The rider holds a chain breaker's body by this lever while the tool's handle turns the screw, with about 33 N at 33 mm from the lever's hinge and along the hinge's axis. It turns on a 2 mm pin in a slot 4.2 mm wide whose walls stand 3.3 mm from the pin's centre. Folded, it must hook round a stack of rings 13 mm in diameter, whose axis is square to the lever, 36.7 mm from the pin and 8.7 mm below it; the body may stow up to 0.4 mm either way along the lever. A fingernail must be able to lift it, it is used in the wet, and 100,000 are made a year.

Rod of 4 mm fits the slot with 0.2 mm of play, and bending it is simpler than forging a hook. The load gives 1.1 N m at the hinge. Even if the section drilled 2.1 mm for the pin took all of that, it would see about 650 MPa, so the 42CrMo4 is spring tempered.

The tail ends 2.5 mm behind the pin, so its corners turn inside the 3.3 mm walls.

The hook is a quarter turn with an inner radius of 6.6 mm, and it starts 37.1 mm from the pin. That is 0.4 mm beyond the rings' axis, so the hook still clears them by 0.1 mm when the body stows at its worst place.

Toward its end the hook is milled down to a spoon about 1.7 mm thick, which saves length. A 1.5 mm lip turned outward gives the fingernail a hold. Nickel plating keeps off rust.

CAD program (FreeCAD, mm):

```python
"""Lever. Hinged about z; the hook hangs down at -x."""

import math

import FreeCAD as App
import Part
from FreeCAD import Vector

THREAD_PITCH = 0.8
BODY_AT = 14  # from the rings' axis to the end of the breaker's body
HINGE_X = 22.7
LEVER_D, LEVER_CHAMFER = 4, 0.4
LEVER_TAIL, LEVER_HOLE = 2.5, 2.1
LEVER_L = BODY_AT + HINGE_X + THREAD_PITCH / 2  # hinge to hook: it clears the stack wherever the thread stows the body
HOOK_R = 8.6  # a quarter turn round the stack, which keeps the stowed lever from swinging
SPOON_T, SPOON_R = 1.6, 16  # the hook thins to a spoon
LIP_T, LIP_R = 1.5, 1.5  # which ends in a lip, turned outward


def spoon_centres():
    """In the lever's x and z: the centres of the spoon's back and of the hollow above its lip."""
    x, z = -LEVER_L - HOOK_R + LEVER_D / 2 - SPOON_T + SPOON_R, -HOOK_R + LIP_R
    return (x, z), (x - SPOON_R - LIP_R, z)


back, hollow = spoon_centres()

tail = Vector(LEVER_TAIL, 0, 0)
bend_start = Vector(-LEVER_L, 0, 0)
bend_end = Vector(-LEVER_L - HOOK_R, 0, -HOOK_R)
tip = bend_end - Vector(0, 0, LIP_T)
hook_mid = HOOK_R * math.sqrt(0.5)
path = Part.Wire([
    Part.makeLine(tail, bend_start),
    Part.Arc(bend_start, Vector(-LEVER_L - hook_mid, 0, hook_mid - HOOK_R), bend_end).toShape(),
    Part.makeLine(bend_end, tip),
])
profile = Part.Wire(Part.makeCircle(LEVER_D / 2, tail, Vector(1, 0, 0)))
lever = path.makePipeShell([profile], True, False)
end_edges = [
    e for e in lever.Edges
    if e.CenterOfMass.isEqual(tail, 1e-3) or e.CenterOfMass.isEqual(tip, 1e-3)
]
lever = lever.makeChamfer(LEVER_CHAMFER, end_edges)
hole = Part.makeCylinder(LEVER_HOLE / 2, 2 * LEVER_D, Vector(0, 0, -LEVER_D))

# everything outside the spoon's back and the lip
lip_mid = LIP_R * math.sqrt(0.5)
back_mid = SPOON_R * math.sqrt(0.5)
lip_start = Vector(hollow[0], -LEVER_D, hollow[1] - LIP_R)
lip_end = Vector(hollow[0] + LIP_R, -LEVER_D, hollow[1])
back_end = Vector(back[0], -LEVER_D, back[1] + SPOON_R)
outline = Part.Wire([
    Part.Arc(
        lip_start,
        Vector(hollow[0] + lip_mid, -LEVER_D, hollow[1] - lip_mid),
        lip_end,
    ).toShape(),
    Part.Arc(
        lip_end,
        Vector(back[0] - back_mid, -LEVER_D, back[1] + back_mid),
        back_end,
    ).toShape(),
] + Part.makePolygon([
    back_end,
    Vector(hollow[0] - LEVER_D, -LEVER_D, back[1] + SPOON_R),
    Vector(hollow[0] - LEVER_D, -LEVER_D, hollow[1] - SPOON_R),
    Vector(hollow[0], -LEVER_D, hollow[1] - SPOON_R),
    lip_start,
]).Edges)
spoon = Part.Face(outline).extrude(Vector(0, 2 * LEVER_D, 0))

result = lever.cut(hole).cut(spoon)
Part.show(result)
```
